A wafer dryer's rotor must come off its hollow motor shaft by one M8 bolt, put in from the front; this piece joins the two. Measured from the shaft's nose, the rotor's 6 mm back plate, with a 30 mm hole, lies 11 to 17 mm in front. The shaft is 30 mm outside, within a loose sleeve of 35 mm that ends flush with the nose. Its socket is 22 mm wide to 9 mm deep, narrows to 20 mm at 12 mm, and ends at 32 mm; a slot 4.1 mm wide runs 7 mm in from the nose. The bolt has a 7.94 mm shank and a 20 mm collar, under which lies an 8 × 1.5 mm O-ring. The joint carries 3.8 N·m of torque and 27 N·m of bending at 2,800 rpm. Water in the bowl must not enter the shaft. 200 a year.

Everything here is round and must run true, so the stem is turned from 316L, which can be welded to the rotor plate and polished with it. A 29.96 mm spigot fills the plate's hole, and a 60 × 5 mm flange backs the plate. A 35 mm neck then ends in the face that meets the shaft's nose.

Inside the socket, a 19.97 mm pilot centres the rotor; it is finished after welding, so weld distortion is cut away. A 4 mm radial hole in one side, 4 mm behind the nose, holds a pin, 8 mm long, that drives through the shaft's slot.

Two O-rings keep water out. One sits under the bolt's collar, in a recess 11.6 mm wide and 1.15 mm deep. The other has a groove in the pilot, 21 to 23 mm behind the nose. The socket's wider mouth lets it pass the slot without being cut.

The pin's hole is blind for the same reason: run right through to the bolt's bore, it would open inside both O-rings, and only the pin's fit would close it. At 4.5 mm deep it leaves 1.2 mm between the drill's point and the bore. Pressed home, the pin stands 3.5 mm out of the stem, within the shaft's 4 mm wall; a 10 mm pin would foul the sleeve.

The groove's 17.7 mm root, with the 8.2 mm bolt hole, is the thinnest section. Even with the whole bending moment there, the stress is 27,000 / 519 = 52 MPa, against a yield of 170.

CAD program (CadQuery, mm):

```python
"""Rotor stem. Its pilot, trued after welding, enters the motor's shaft, and its pin the shaft's slot. An O-ring behind the slot seals the pilot in its socket.
The origin is on the front face of the rotor's plate, 17 mm in front of the shaft's nose, and z points forward. Depths count back from the machine's front face, so the nose is at 238"""

import cadquery as cq

ROTOR_T = 6
ROTOR_BACK = 221
STEM_SPIGOT, STEM_FLANGE, STEM_PILOT, STEM_BORE, STEM_END, DRIVE_PIN, DRIVE_PIN_DEPTH = 30, (60, 5), 20, 8.2, 268, (4, 8), 242
PIN_HOLE_L, PIN_HOLE_POINT = 4.5, 1.2  # the full diameter's length, and the drill's point beyond it
BOLT_RING_D, PILOT_GROOVE, PILOT_RING_DEPTH = 11.6, (17.7, 2), 260
STEM_NECK = 22
NECK_END = 247
PILOT_GROOVE_SPAN = (PILOT_RING_DEPTH - PILOT_GROOVE[1] / 2, PILOT_RING_DEPTH + PILOT_GROOVE[1] / 2)
BOLT_RING_SEAT = 1.15
SHAFT_NOSE = 238
SPACER_D = 35


def axial_section(front, *points):
    """(diameter, depth) round the section of a piece on the rotor's axis, whose origin lies at the depth front."""
    return cq.Workplane("XZ").polyline([(d / 2, front - depth) for d, depth in points]).close()


back, spigot, pilot, bore, (flange, thick) = ROTOR_BACK + ROTOR_T, STEM_SPIGOT - 0.04, STEM_PILOT - 0.03, STEM_BORE, STEM_FLANGE
neck, root, (groove_front, groove_back) = STEM_NECK - 0.05, PILOT_GROOVE[0], PILOT_GROOVE_SPAN

stem = axial_section(
    ROTOR_BACK,
    (BOLT_RING_D, ROTOR_BACK), (spigot, ROTOR_BACK), (spigot, back), (flange, back), (flange, back + thick),
    (SPACER_D, back + thick), (SPACER_D, SHAFT_NOSE), (neck, SHAFT_NOSE),
    (neck, NECK_END - 1), (pilot, NECK_END), (pilot, groove_front), (root, groove_front), (root, groove_back), (pilot, groove_back),
    (pilot, STEM_END - 2), (pilot - 2, STEM_END), (bore, STEM_END), (bore, ROTOR_BACK + BOLT_RING_SEAT), (BOLT_RING_D, ROTOR_BACK + BOLT_RING_SEAT),
).revolve(360, (0, 0, 0), (0, 1, 0))

# the corner between the flange and the 35 mm neck
corner_r, corner_z = SPACER_D / 2 + 0.5, ROTOR_BACK - back - thick
stem = stem.edges(
    cq.selectors.BoxSelector((-corner_r, -corner_r, corner_z - 0.1), (corner_r, corner_r, corner_z + 0.1), boundingbox=True)
).fillet(2)

# blind, so that no water passes the pin into the bolt's bore
pin_r, floor, mouth = DRIVE_PIN[0] / 2, neck / 2 - PIN_HOLE_L, neck / 2 + 1
pin_hole = (
    cq.Workplane("XY", origin=(0, 0, ROTOR_BACK - DRIVE_PIN_DEPTH))
    .polyline([(0, floor - PIN_HOLE_POINT), (pin_r, floor), (pin_r, mouth), (0, mouth)])
    .close()
    .revolve(360, (0, 0, 0), (0, 1, 0))
)

result = stem.cut(pin_hole)
```
